This rail closes one end of a transport cart's box frame at the top, and keeps two posts apart and square. The datum is the middle of the rail; x runs along it, z is up, and +y points into the frame.

1. Under each end stands a 30 mm square post, centred at x = ±385, y = 0. Its top is at z = -15.
2. At each end a 30 mm square side rail leaves toward +y. Its outer face lies at x = ±400, and its end is cut at 45 degrees through the corner.
3. The outer faces of all these tubes are flush.
4. A load strap may pull down with 1,000 N at any point.
5. The finished frame passes through a paint oven.
6. 600 a year.

The strap decides the section. At mid-span, with the ends taken as free to turn, it gives 1,000 x 770 / 4 = 193 N m. Square S355 tube of 30 mm with a 2 mm wall bears about 114 MPa there, at the section weakened by the vent. A thicker wall would only add mass high up.

The neighbours' 45 degree ends call for the same cut here: 800 mm along the outer face and 740 mm along the inner one. The mitre also closes both tubes at the corner, so no end caps are needed.

Welding turns the rail and its neighbours into a sealed hollow that would build up pressure in the oven. A 4 mm vent in the underside, at the middle, lets the air out and isn't seen from above. A saw and a drill make the whole piece, with no tooling.

CAD program (CadQuery, mm):

```python
"""Top cross rail."""

import cadquery as cq

FRAME_W = 800
TUBE, TUBE_R = 30, 3
TOP_WALL = 2
VENT_D = 4


def box_section(size, wall, radius, length):
    bore = size - 2 * wall
    outer = cq.Workplane("XY").box(length, size, size).edges("|X").fillet(radius)
    inner = cq.Workplane("XY").box(length, bore, bore).edges("|X").fillet(radius - wall)
    return outer.cut(inner)


length = FRAME_W
wall = TOP_WALL
vent = 0

mitre = (
    cq.Workplane("XY")
    .polyline([
        (length / 2 + TUBE / 2, -TUBE),
        (length / 2 - 1.5 * TUBE, TUBE),
        (-(length / 2 - 1.5 * TUBE), TUBE),
        (-(length / 2 + TUBE / 2), -TUBE),
    ])
    .close()
    .extrude(TUBE, both=True)
)
vent_hole = cq.Workplane("XY").center(vent, 0).circle(VENT_D / 2).extrude(-TUBE)

result = box_section(TUBE, wall, TUBE_R, length).intersect(mitre).cut(vent_hole)
```
